Each driven joint of a walking exoskeleton has a potentiometer on its axis. We need the piece that holds the potentiometer's body still while the joint's shaft turns its spindle.

Measure x from the joint axis along the line of the drive's two bolts, and z outward from the drive's middle. The bolts are 8 mm shoulder screws with 13 mm heads, at x = 38 and 70. They can clamp the piece to a flat steel face at z = 29.2, which they draw in by 0.2 mm as they tighten. The potentiometer seats at x = 0, z = 58, with its 35 mm body outward. Its M10 bush is 6 mm long and takes a nut 2 mm thick.

Under it a 25 mm hub turns, ending at z = 51.5, and below z = 38 turns a crank, an arm 34 mm wide whose round end lies about the axis. With the hip fully bent the arm points 83.5° away from the bolt line. The only load is spindle friction and the pull of a thin lead. The same piece should serve left and right legs. Four a year, used indoors.

The load is slight, so the shape follows from the step between two faces: from z = 29.2 at the bolts to z = 58 at the sensor. A strip of 2 mm 5052-H32 sheet, laser cut and bent twice into a Z, does this without tooling and takes the bends without cracking.

The riser's inner face stands at x = 22, which clears the crank's round end by 5 mm. With the hip fully bent the arm's flank comes closer, to 3.4 mm from the riser's edge. The foot's flat starts at x = 26, well before the first bolt head at 31.5. The upper leg lies from z = 56 to 58. Sheet and nut take up 4 mm of the bush. Without a washer its end would stand 0.5 mm above the turning hub, but only 0.3 mm once the bolts have drawn the face in, and two bends can stray by as much. So a washer 10 x 16 x 1 goes between the sheet and the sensor's body: it makes the gap 1.3 mm, and the bush still passes through the whole nut. With the bolts tight the body stands 0.8 mm outside z = 58, which does no harm: the spindle slides in the joint's shaft until its set screw is tightened.

The strip is 26 mm wide, twice the bolt heads. Holes have 0.3 mm of play, so that the sensor can find the shaft's centre. They keep at least 7 mm from the bends, which would otherwise pull them oval. The strip is symmetrical about the bolt line, so one piece fits both legs.

The model, in CadQuery:

```python
"""Sensor bracket."""

import cadquery as cq

CASE_HALF = 24
BOLTS = (38, 70)
BOLT_HOLE = 8
HUB_L = 27
HUB_GAP = 0.5
HUB_END = CASE_HALF + HUB_GAP + HUB_L
POT_Y = HUB_END + 6.5  # the sheet's outer face; a washer 10 x 16 x 1 lies between it and the sensor's body
POT_BUSH = 10
BRACKET_T, BRACKET_W, BRACKET_RISER, BRACKET_ENDS = 2, 26, 22, (-13, BOLTS[1] + 9)
LUG_T = 5
FORK_PLAY = 0.2  # the bolts draw the steel face in by this much
LUG_Y = CASE_HALF + FORK_PLAY + LUG_T / 2

BRACKET_FOOT, BRACKET_BEND = LUG_Y + LUG_T / 2, 2
BRACKET_HOLES = [(0, POT_BUSH + 0.3), *[(s, BOLT_HOLE + 0.3) for s in BOLTS]]


def make_sensor_bracket():
    inside, outside = BRACKET_BEND, BRACKET_BEND + BRACKET_T
    bracket = (
        cq.Workplane("XZ")
        .moveTo(BRACKET_ENDS[0], POT_Y - BRACKET_T)
        .lineTo(BRACKET_RISER - inside, POT_Y - BRACKET_T)
        .tangentArcPoint((inside, -inside))
        .lineTo(BRACKET_RISER, BRACKET_FOOT + outside)
        .tangentArcPoint((outside, -outside))
        .lineTo(BRACKET_ENDS[1], BRACKET_FOOT)
        .lineTo(BRACKET_ENDS[1], BRACKET_FOOT + BRACKET_T)
        .lineTo(BRACKET_RISER + outside, BRACKET_FOOT + BRACKET_T)
        .tangentArcPoint((-inside, inside))
        .lineTo(BRACKET_RISER + BRACKET_T, POT_Y - outside)
        .tangentArcPoint((-outside, outside))
        .lineTo(BRACKET_ENDS[0], POT_Y)
        .close()
        .extrude(BRACKET_W / 2, both=True)
        .faces("<X or >X")
        .edges("|Z")
        .fillet(6)
    )
    for x, d in BRACKET_HOLES:
        bracket = bracket.cut(cq.Workplane("XY").center(x, 0).circle(d / 2).extrude(POT_Y + 1))
    return bracket


result = make_sensor_bracket()
```
